These are the contacts of a right-angle OCuLink x4 socket, which join a cable plug to a circuit board. Measure x from the middle of the socket's rear edge towards its mouth, and z from the board's top face, in mm.

The standard asks for two rows of 21 at 0.5 pitch. Solder lands are centred on x = -1.4 for one row and x = 1 for the other. An insulating blade, 0.7 thick with its middle at z = 2.2, leaves the housing at x = 4.4 and ends at x = 8.2 with a 0.25 lead-in. The plug slides over it and touches both faces.

Signals run at 8 GT/s, in air up to 55 °C. Each card has four sockets, so 80,000 sets a year.

Each contact has to carry a signal from a flat solder land up to the blade and then lie still while the plug wipes along it. Phosphor bronze strip, 0.15 mm thick, bends tightly and solders well. It is tinned at the tail and gold plated where the plug touches. The contacts come fitted in the bought socket.

A width of 0.2 mm leaves 0.3 mm between neighbours at 0.5 mm pitch. One row rises at the rear and runs along the blade's upper face. The other rises inside the housing and runs along the lower face. Their tails are 1.2 mm apart, so solder does not bridge the rows.

The bends have a 0.4 mm radius on the centre line, and the riser leans 0.3 mm forward.

Contacts end at x = 7.5 mm. That leaves 3.1 mm exposed for the plug and keeps their ends 0.45 mm behind the blade's lead-in.

CAD program (CadQuery, mm):

```python
"""Port contacts. Row B runs over the blade and out at the rear; row A runs under it."""

import math

import cadquery as cq

CONTACTS, CONTACT_PITCH, CONTACT_W, CONTACT_T = 21, 0.5, 0.2, 0.15
ROW_B_X, TAIL_L, KNEE_LEAN, KNEE_R = -1.4, 1.2, 0.3, 0.4
ROW_A_X, CONTACT_TIP_X = 1, 7.5
BLADE_Z = 2.2
BLADE_T = 0.7

over, under = BLADE_Z + BLADE_T / 2 + CONTACT_T / 2, BLADE_Z - BLADE_T / 2 - CONTACT_T / 2
contacts = cq.Workplane("XY")
for tail_x, height in ((ROW_B_X, over), (ROW_A_X, under)):
    knee = tail_x + TAIL_L / 2
    bottom, top = height - CONTACT_T / 2, height + CONTACT_T / 2
    # sideways shift of the mitred corners that keeps the leaning part CONTACT_T thick
    miter = CONTACT_T / 2 * math.tan(math.atan2(bottom, KNEE_LEAN) / 2)
    near = cq.selectors.NearestToPointSelector
    inner = near((knee - miter, 0, CONTACT_T)) + near((knee + KNEE_LEAN + miter, 0, bottom))
    outer = near((knee + miter, 0, 0)) + near((knee + KNEE_LEAN - miter, 0, top))
    strip = (
        cq.Workplane("XZ")
        .polyline([
            (knee - TAIL_L, 0),
            (knee + miter, 0),
            (knee + KNEE_LEAN + miter, bottom),
            (CONTACT_TIP_X, bottom),
            (CONTACT_TIP_X, top),
            (knee + KNEE_LEAN - miter, top),
            (knee - miter, CONTACT_T),
            (knee - TAIL_L, CONTACT_T),
        ])
        .close()
        .extrude(CONTACT_W / 2, both=True)
        .edges("|Y").edges(inner).fillet(KNEE_R - CONTACT_T / 2)
        .edges("|Y").edges(outer).fillet(KNEE_R + CONTACT_T / 2)
    )
    row = (
        cq.Workplane("XY")
        .rarray(1, CONTACT_PITCH, 1, CONTACTS)
        .eachpoint(lambda loc: strip.val().moved(loc))
    )
    contacts = contacts.union(row)

result = contacts
```
